Four M8 socket screws, with heads 13 mm across, hold a pump's casing shut, and under each head something must carry the force to the casing's wall, because the flange is only 1.5 mm stainless 304 sheet. Measured from the shaft's axis, each screw stands 64.5 mm out in both directions; the barrel's wall is at 81.5 mm radius with a 1.5 mm bend at its foot, and on the diagonal the flange is flat out to 103 mm. Every screw is tightened to 5.6 kN and water pressure pulls with 4 kN; the pump stands in damp places, with these pieces in view, and 80,000 are needed a year.

The screw sits 91 mm from the axis and the wall that it must hold at 81.5. Left to itself, the 1.5 mm flange would bend over that distance. A plate 3 mm thick is eight times as stiff as the sheet, since stiffness goes with the cube of thickness.

Its inner edge is an arc of 83 mm radius. That follows the wall as closely as the 1.5 mm bend allows, and presses along about 35 mm of it, where the screw's head alone covers 13. The two outer sides run 8.5 mm from the screw's centre and meet in a round corner, so the plate stays on the flat of the flange.

The hole is 8.5 mm. About 4 mm of metal remains round it, more than the thickness, so the plate can be stamped without tearing. It is 304 like the flange, to which it is welded, and doesn't rust in the damp.

The part in CadQuery (millimetres):

```python
"""Corner pad. Spreads a casing screw's 4 kN along the casing's wall; z = 0 on the flange."""

import cadquery as cq

CASING_R = 79
BOLT_SQUARE = 129
PAD_T = 3

BOLTS = [(i * BOLT_SQUARE / 2, j * BOLT_SQUARE / 2) for i in (-1, 1) for j in (-1, 1)]

edge = BOLT_SQUARE / 2 + 8.5
pad = (
    cq.Workplane("XY")
    .rect(edge, edge, centered=False)
    .extrude(PAD_T)
    .edges("|Z and >X and >Y")
    .fillet(8.5)
    .moveTo(0, 0)
    .circle(CASING_R + 4)
    .cutThruAll()
    .edges("|Z and (<X or <Y)")
    .fillet(1.6)
    .moveTo(*BOLTS[-1])
    .circle(4.25)
    .cutThruAll()
)

result = pad
```
